- Slides along a syringe pump and pushes the plunger with 100 N. Datum: lead screw axis (screw 8 mm).
- Plunger axis: 21 to 31 above, by syringe size; its thumb rest needs a plain face.
- Guide rods: 21 to each side, 5.5 up, in bonded bronze bushes 7.96 outside.
- Half nut: 11.94 along the screw, 22.8 across, top at 9.5; slides down 1.5. Its thread pulls about 4 below the axis.
- Under it, a 1.5 mm spring plate on two M3 screws at 14.5 to each side, heads 2.4 high.
- Release stem above the nut: M8 x 1.25, with a 10 mm foot, fitted from below.
- Stop rod: 4.95 mm, 21 to the front, 4.5 down, locked by an M3 screw from the front.
- Bed: 16 below.
- Ethanol, drips; 500 a year.

Several pieces meet in this block, and most of its shape follows from keeping their bores true to each other. It is milled from 6061-T6 and anodised; all bores along the rods come from one set-up.

- **Length 20 mm along the rods:** the plunger's load and the nut's pull are 35 mm apart, so the bushes' ends carry 100 × 35 / 20 = 175 N. At a friction of 0.1 that costs 35 N of drive; half the length would double it.
- **Height:** the top lies at 33.5, above the highest plunger axis. The underside at -10.5 leaves 1.6 mm between the plate's screw heads and the bed.
- **Nut pocket:** 12 x 23 mm, with only 0.06 mm of play along the screw, because play there is lost feed. Corners of 3.5 mm radius suit a cutter that reaches 20.5 mm deep.
- **Stem:** 19 mm of full thread, opened below to 10.5 mm so that the foot enters and then stops under the thread.

The part in CadQuery (millimetres):

```python
"""Pusher."""

import cadquery as cq

RODS = [(-21, 5.5), (21, 5.5)]
STOP_AT = (-21, -4.5)
STOP_HOLE = 5
STOP_MOUTH = 3.8
PUSHER_T = 20
PUSHER_HALF = 26.5
PUSHER_LOW = -10.5
PUSHER_TOP = 33.5
PUSHER_CHAMFER = 2.5
BUSH_HOLE = 8
LEAD_CLEAR = 9
POCKET, POCKET_R, POCKET_TOP = (12, 23), 3.5, 10
PLATE_SCREW_Y = 14.5
STEM_D = 8
STEM_MOUTH = 10
STEM_BORE = 10.5
STEM_BORE_TOP = 13.5


def steps(*corners):
    """Half the section of a turned piece, from (diameter, z) corners."""
    return cq.Workplane("XZ").polyline([(d / 2, z) for d, z in corners]).close()


def tapped(size, depth, core):
    """A blind thread to its depth, with the drilled hole three pitches deeper."""
    end = depth + 3 * (size - core)
    section = steps((0, 0), (size, 0), (size, depth), (core, depth), (core, end), (0, end + 0.3 * core))
    return section.revolve(360, (0, 0), (0, 1))


thread = tapped(3, 6, 2.5)
cross_holes = (
    cq.Workplane("YZ")
    .circle(LEAD_CLEAR / 2)
    .pushPoints(RODS)
    .circle(BUSH_HOLE / 2)
    .pushPoints([STOP_AT])
    .circle(STOP_HOLE / 2)
    .extrude(PUSHER_T / 2, both=True)
)
pocket = (
    cq.Workplane("XY", origin=(0, 0, PUSHER_LOW))
    .rect(*POCKET)
    .extrude(POCKET_TOP - PUSHER_LOW)
    .edges("|Z")
    .fillet(POCKET_R)
)
stem_bore = cq.Workplane("XY").circle(STEM_BORE / 2).extrude(STEM_BORE_TOP)

pusher = (
    cq.Workplane("XY", origin=(0, 0, PUSHER_LOW))
    .box(PUSHER_T, 2 * PUSHER_HALF, PUSHER_TOP - PUSHER_LOW, centered=(True, True, False))
    .edges("|X and >Z")
    .chamfer(PUSHER_CHAMFER)
    .cut(cross_holes)
    .cut(pocket)
    .cut(stem_bore)
    .copyWorkplane(cq.Workplane("XY", origin=(0, 0, PUSHER_TOP)))
    .cskHole(STEM_D, STEM_MOUTH, 90)
    .copyWorkplane(cq.Workplane("XZ", origin=(0, -PUSHER_HALF, STOP_AT[1])))
    .cskHole(3, STOP_MOUTH, 90, depth=PUSHER_HALF + STOP_AT[0])
)
for y in (-PLATE_SCREW_Y, PLATE_SCREW_Y):
    pusher = pusher.cut(thread.translate((0, y, PUSHER_LOW)))

result = pusher
```
